Three motor leads, each 1.8 mm across, leave an aluminium frame through a round-ended window and must not chafe on its edge. The window is 20 x 9 mm; the wall is flat outside and curved inside to a radius of 59, so it is 6 thick at the window's centre and 6.85 at its ends; the leads spread over 10 mm along its length, up to 3 mm may protrude inside and 3 mm outside, and an 8 mm ring terminal lies outside, 14.5 to the side of the window's centre and 7.5 forward. A sealed box covers the window, so no water reaches it, but the frame runs at up to 100 °C; 20,000 a year are fitted by hand.

Heat, and a fit by hand without tools, call for a soft part that stays soft: moulded silicone.

The sleeve fills the 20 x 9 window with a 1.2 mm wall and leaves 17.6 x 6.6 mm, ample for three leads spread over 10 mm. Outside, a lip 1 mm high and 1.2 mm wide stops it on the flat face. It stays 2 mm clear of the ring terminal.

Inside, a barb stands out by 0.6 mm. The neck is 6.9 mm long, just over the wall's thickest place of 6.85 mm, so the barb can spring out all round. Its outer edge is chamfered over its full 0.6 mm, which lets it be pushed through from outside. The barb is small enough to be stripped from the mould, so no slides are needed. Lip and barb protrude by 1 and about 1.9 mm.

The model, in build123d:

```python
"""Lead grommet. Lines the frame's window; its barb catches inside the bore."""

from build123d import *

WINDOW_W = 20
WINDOW_H = 9
GROMMET_WALL, GROMMET_NECK, GROMMET_LIP, GROMMET_BARB = 1.2, 6.9, 1, 0.6

with BuildPart() as grommet:
    for z, height, out in ((0, GROMMET_LIP, GROMMET_WALL), (0, -GROMMET_NECK, 0), (-GROMMET_NECK, -GROMMET_LIP, GROMMET_BARB)):
        with BuildSketch(Plane.XY.offset(z)):
            SlotOverall(WINDOW_W + 2 * out, WINDOW_H + 2 * out)
            SlotOverall(WINDOW_W - 2 * GROMMET_WALL, WINDOW_H - 2 * GROMMET_WALL, mode=Mode.SUBTRACT)
        extrude(amount=height)
    chamfer(grommet.faces().sort_by(Axis.Z)[0].outer_wire().edges(), GROMMET_BARB)

result = grommet.part
```
